Inside a robot's forearm, three shafts turn one within another; this is the middle one. Zero is the rear face of its rear bearing, and forward is positive. It runs in two 25 × 37 × 7 mm bearings with rear faces at 0 and 514.5 mm. Behind the first, a pulley needs 11 mm of seat; ahead of the second, a splined sleeve needs the same. Inside it, a 16 mm rod turns on two 12 × 21 × 5 mm bearings with rear faces at 21 and 506 mm. The front one locates the rod and the rear one must slide. A 15.8 mm sleeve follows the rod's front bearing. The outer shaft has a 30 mm bore. Torque peaks at 2.4 N m at 4,400 rpm, and the shaft must stay well below its first whirling speed. 1,500 are made each year.

Torque hardly matters here; stiffness does. Between the bearings the tube is 28 mm outside and 18 mm inside, which leaves 1 mm of air to each neighbour. At that size it first whirls at about 14,000 rpm, more than three times its running speed.

It is C45, sawn from tube, turned and bored at both ends, and blackened. Each end drops to 25.01 mm for 18 mm: 7 for the bearing and 11 for the pulley or sleeve. The 28 mm middle forms the bearings' shoulders.

The rod's front bearing is pressed into a 20.99 mm bore against a step. The rear seat is 21.02 mm and 0.5 mm longer than the bearing needs, so that it can slide. Ahead of the front seat the bore opens to 21.4 mm, and the bearing passes freely until its last few millimetres. That leaves 1.8 mm of wall, the thinnest place.

CAD program (build123d, mm):

```python
"""A5 tube, along z from its rear end, which lies 11 mm behind the brief's zero. Positions named _X count from a point 121 mm ahead of the brief's zero."""

import math
from collections import namedtuple
from itertools import accumulate
from build123d import *

DRAFT = 2
LEAD = 0.5  # lead-in chamfer at both ends of a turned piece
PRESS = 0.02  # by which a pressed pin or a key (P9) is tight
SLIDE = 0.02  # play of a seat that floats along its axis
SEAT = 0.01
Key = namedtuple("Key", "width height length seat way")
KEYS = {8: Key(2, 2, 10, 1.2, 1), 12: Key(4, 4, 10, 2.5, 1.8), 20: Key(6, 4, 14, 2.5, 2.8)}  # DIN 6885 A, by shaft diameter; the low form at 20
SPLINE_ANGLE = 25
SPLINE_SHIFT = -0.1
SPLINE_PLAY = 0.05
SPLINE_LENGTH = 12
Bearing = namedtuple("Bearing", "bore outer width inner_ring")
B6801 = Bearing(12, 21, 5, 14.9)
B6805 = Bearing(25, 37, 7, 28.8)
B6907 = Bearing(35, 55, 10, 41.5)
A4_BEARINGS_X, A5_BEARINGS_X, A6_BEARINGS_X = (-97, 365), (-121, 393.5), (-100, 385)  # rear faces of the three shafts' bearings


def level(z, side=1, x=0, y=0):
    """A face that looks up or down."""
    return Plane((x, y, z), x_dir=(1, 0, 0), z_dir=(0, 0, side))


def polar(r, angle):
    return r * math.cos(math.radians(angle)), r * math.sin(math.radians(angle))


def lean(height, angle=DRAFT):
    return height * math.tan(math.radians(angle))


def outline(*corners):
    """A polygon; a third number rounds that corner."""
    with BuildSketch() as sketch:
        with BuildLine():
            Polyline(*[corner[:2] for corner in corners], close=True)
        make_face()
        for x, y, radius in (corner for corner in corners if len(corner) > 2):
            fillet(sketch.vertices().sort_by_distance((x, y, 0))[0], radius)
    return sketch.sketch


def turned(*profile, on=Plane.XY):
    """A solid of revolution about the plane's normal, through (diameter, height) or (diameter, height, corner radius)."""
    with BuildPart() as solid:
        with BuildSketch(Plane(on.origin, on.x_dir, -on.y_dir)):
            add(outline(*[(d / 2, *rest) for d, *rest in profile]))
        revolve(axis=Axis(on.origin, on.z_dir))
    return solid.part


def prism(sketch, on, height, taper=0):
    with BuildPart() as solid:
        with BuildSketch(on):
            add(sketch)
        extrude(amount=height, dir=on.z_dir, taper=taper)
    return solid.part


def stepped(steps, inside=False):
    """The corners of a stepped outline as (diameter, z), with a lead-in at both ends."""
    ends = [0, *accumulate(step[1] for step in steps)]
    corners = list(dict.fromkeys(corner for (d, _, *cone), z0, z1 in zip(steps, ends, ends[1:]) for corner in ((d, z0), (*(cone or [d]), z1))))
    (d0, _), (d1, top), edge = corners[0], corners[-1], 2 * LEAD * (1 if inside else -1)
    return [(d0 + edge, 0), (d0, LEAD), *corners[1:-1], (d1, top - LEAD), (d1 + edge, top)]


def turned_piece(outside, inside=None):
    corners = stepped(outside)
    return turned(*corners, *(stepped(inside, True)[::-1] if inside else [(0, corners[-1][1]), (0, 0)]))


def key_floor(d, z):
    """The floor of a keyseat on the +x side of a shaft."""
    return Plane((d / 2 - KEYS[d].seat, 0, z), x_dir=(0, 0, 1), z_dir=(1, 0, 0))


def keyseat(d, z):
    with BuildSketch() as slot:
        SlotOverall(KEYS[d].length, KEYS[d].width - PRESS)
    return prism(slot.sketch, key_floor(d, z), KEYS[d].width)


BACKLASH = 0.06  # modules, off each tooth of a gear


def half_tooth(module, teeth, r, pressure=20, thicker=-BACKLASH):
    """Half the angle of an involute tooth at that radius; it is thicker than half the pitch by so many modules."""
    def involute(angle):
        return math.tan(angle) - angle

    base = module * teeth / 2 * math.cos(math.radians(pressure))
    return (math.pi / 2 + thicker) / teeth + involute(math.radians(pressure)) - involute(math.acos(min(base / r, 1)))


SplineSizes = namedtuple("SplineSizes", "teeth tip root bore neck")  # bore: of the hub


def spline_sizes(spline):
    return SplineSizes(round(spline.d / spline.module) - 2, *(spline.d - k * spline.module for k in (-2 * SPLINE_SHIFT, 4.5 - 2 * SPLINE_SHIFT, 3, 5)))


def spline_corners(spline, hub=False):
    """The outline of the shaft or of the hub's hole; a tooth of the shaft lies on +x."""
    size = spline_sizes(spline)
    pitch = size.teeth * spline.module
    thicker = 2 * lean(SPLINE_SHIFT, SPLINE_ANGLE) - (0 if hub else SPLINE_PLAY / spline.module)
    flank = [(d / 2, math.degrees(half_tooth(spline.module, size.teeth, d / 2, SPLINE_ANGLE, thicker)))
             for d in ((size.bore - 0.1, pitch, spline.d + 0.1) if hub else (size.root, pitch, size.tip + 0.1))]
    return [polar(r, 360 * k / size.teeth + side * half) for k in range(size.teeth) for side in (-1, 1) for r, half in flank[::-side]]


Shaft = namedtuple("Shaft", "outside inside keys clips splines", defaults=[None, (), (), ()])
FLOAT = 0.5
A4_TUBE_X, A5_TUBE_X, A6_ROD_X = ((rear - tail, front + bearing.width + nose) for (rear, front), bearing, tail, nose in
                                  ((A4_BEARINGS_X, B6907, 16, 18), (A5_BEARINGS_X, B6805, 11, 11), (A6_BEARINGS_X, B6801, 48, 9.5)))


def between_bearings(ends, faces, bearing, d, middle):
    """Three steps along a shaft: up to the rear bearing's shoulder, between the shoulders, and on from the front one's."""
    rear, front = faces[0] + bearing.width, faces[1]
    return [(d, rear - ends[0]), (middle, front - rear), (d, ends[1] - front)]


A5_TUBE = Shaft(between_bearings(A5_TUBE_X, A5_BEARINGS_X, B6805, B6805.bore + SEAT, 28),
                [(B6801.outer + SLIDE, A6_BEARINGS_X[0] + B6801.width + FLOAT - A5_TUBE_X[0]), (18, A6_BEARINGS_X[1] - A6_BEARINGS_X[0] - B6801.width - FLOAT),
                 (B6801.outer - SEAT, B6801.width), (B6801.outer - SEAT, 1, 21.4), (21.4, A5_TUBE_X[1] - A6_BEARINGS_X[1] - B6801.width - 1)])


def tube(bore, outer, z0, z1):
    return turned((bore, z0), (outer, z0), (outer, z1), (bore, z1))


shaft = A5_TUBE

with BuildPart() as piece:
    add(turned_piece(shaft.outside, shaft.inside))
    for d, z in shaft.keys:
        add(keyseat(d, z), mode=Mode.SUBTRACT)
    for clip, z in shaft.clips:
        add(tube(clip.groove, clip.groove + 4, z, z + clip.slot), mode=Mode.SUBTRACT)
    for spline, z in shaft.splines:
        with BuildSketch(level(z)):
            Circle(spline.d)
            Polygon(*spline_corners(spline), align=None, mode=Mode.SUBTRACT)
        extrude(amount=SPLINE_LENGTH, mode=Mode.SUBTRACT)

result = piece.part
```
